Close the open ends of a robot's main beam. The beam is a folded steel trough under a flat top plate, welded into a tube. The closures keep the trough's walls in shape at the ends and keep dust out.

Interfaces, from the trough's end face:

- The trough is 400 mm wide outside and 195 mm high up to the underside of the top plate. Its walls are 6 mm thick, and its lower corners have an outside radius of 18 mm.
- The top plate is 410 mm wide and runs on 16 mm past the trough's end. The closure must stay under it.
- Four M12 threads for the carriage's stop bracket go right through the top plate at each end. Their middles are 5 mm out from the trough's end face, 43 and 64 mm to either side of the beam's middle.
- The joint is permanent and made before the frame is stress relieved and painted.
- No main load passes through the closure.
- Two per beam, 300 a year.

I set the cap against the trough's end face rather than inside it. A plate inside would have to fit the folded corners closely; one outside only has to cover them.

Its outline follows the trough: 400 × 195 mm, with 18 mm radii at the two lower corners and square corners at the top, where it meets the flat plate. At 6 mm it matches the wall it is welded to, so both sides of the seam heat alike. It takes 6 of the 16 mm under the top plate, and the remaining 10 mm gives room for a weld along the upper edge, except at the stop bracket's threads. These reach 11 mm out from the trough's end face, 5 mm past the cap, and a weld there would run into them. The upper weld must therefore be left out from 32 to 75 mm on either side of the middle, and the two gaps closed with sealant once the bracket's screws are in.

The material is S235, like most welded frames. Laser cutting makes the radii and the straight edges together. The piece is symmetrical and has no holes, so one blank fits both ends.

CAD program (CadQuery, mm):

```python
"""End cap. The origin is the middle of the plate, and y points up; the trough's end face lies at z = -3 at one end of the beam and at z = 3 at the other."""

import cadquery as cq

TUBE_W = 400
TUBE_H = 195
TUBE_R = 18
CAP_T = 6

cap = (
    cq.Workplane("XY")
    .box(TUBE_W, TUBE_H, CAP_T)
    .edges("|Z and <Y")
    .fillet(TUBE_R)
)

result = cap
```
